Between two upright steel rollers, 5 mm across and 12 long with 0.4 mm end radii, this part turns a piston's 8 mm stroke into 0.24 mm of spreading, while the rollers roll half as far as it does. Its back end sits in the piston's T-slot, 6.7 mm high, 1.6 long and with a 4.5 mm mouth; from that slot's floor the roller axes lie 13 mm ahead when released and 9 mm ahead at full stroke, where the rollers stand 1.8 mm apart. At full stroke it must fit a round chamber, 17 mm across, whose cross axis lies 7 mm ahead and 1 mm below the rollers' mid-height; at full release a recess in the chamber's wall, reaching 10 mm from that axis, clears its upper rear corner, and a shoulder 8.4 mm ahead must draw the roller cage back over a lug that ends 2.3 mm below mid-height. The rollers squeeze it with up to 8,600 N; it runs in grease, and 4,000 are needed a year.

The rollers pass over 4 mm of the wedge while it spreads them 0.24 mm, so the slope is 6%, on one face only; the other stays flat.

Line contact at 8,600 N over the rollers' 11.2 mm straight part gives about 3,360 MPa. That needs bearing steel: 100Cr6, milled, hardened to about 60 HRC and ground on both faces.

The blade is 11.8 mm high, more than the rollers' straight part, so its edges don't dig into them. It is 5.1 mm long, which puts its shoulder 8.4 mm from the slot's floor to catch the cage. Its front corners are cut back by 1.9 mm to clear the round chamber at full stroke; the rollers reach them only near release, when little load is left.

A 2.5 mm neck passes over the cage's lug, with 1 mm radii at both ends. The foot, 6.5 × 1.5 mm, leaves play in the slot.

CAD program (build123d, mm):

```python
"""Wedge, lying on its flat face (z = 0): x runs ahead from the slot's floor, y is up. One roller runs on the flat face, the other on the slope."""

from build123d import *

BORE_DEEP = 18.5
JAW_X = 28.5
STROKE = 8
TEE_FLOOR = 3
SLOPE = 0.06
WEDGE_L, WEDGE_T, WEDGE_R = 13.5, 1.8, 1  # WEDGE_T: its thickness between the rollers when closed
BLADE_L, BLADE_H, BLADE_CORNER, NECK_H = 5.1, 11.8, 1.9, 2.5  # the blade is wider than the rollers' straight part
FOOT_L, FOOT_H = 1.5, 6.5
WEDGE_X = BORE_DEEP + TEE_FLOOR
ROLLER_X = JAW_X + STROKE / 4
FOOT_T = WEDGE_T + (ROLLER_X - WEDGE_X) * SLOPE


def wedge_outline():
    """Foot, neck and blade. On opening, the blade's shoulder draws the cage back to its start."""
    with BuildSketch() as outline:
        with Locations((WEDGE_L, 0)):
            Rectangle(BLADE_L, BLADE_H, align=(Align.MAX, Align.CENTER))
        chamfer(outline.vertices().group_by(Axis.X)[-1], BLADE_CORNER)  # the rollers get here only near release
        Rectangle(FOOT_L, FOOT_H, align=(Align.MIN, Align.CENTER))
        Rectangle(WEDGE_L, NECK_H, align=(Align.MIN, Align.CENTER))
        fillet(outline.vertices().filter_by_position(Axis.Y, -NECK_H / 2, NECK_H / 2), WEDGE_R)
    return outline.sketch


outline = wedge_outline()
with BuildPart() as wedge:
    extrude(outline, FOOT_T)
    split(bisect_by=Plane((0, 0, FOOT_T), z_dir=(SLOPE, 0, 1)), keep=Keep.BOTTOM)

result = wedge.part
```
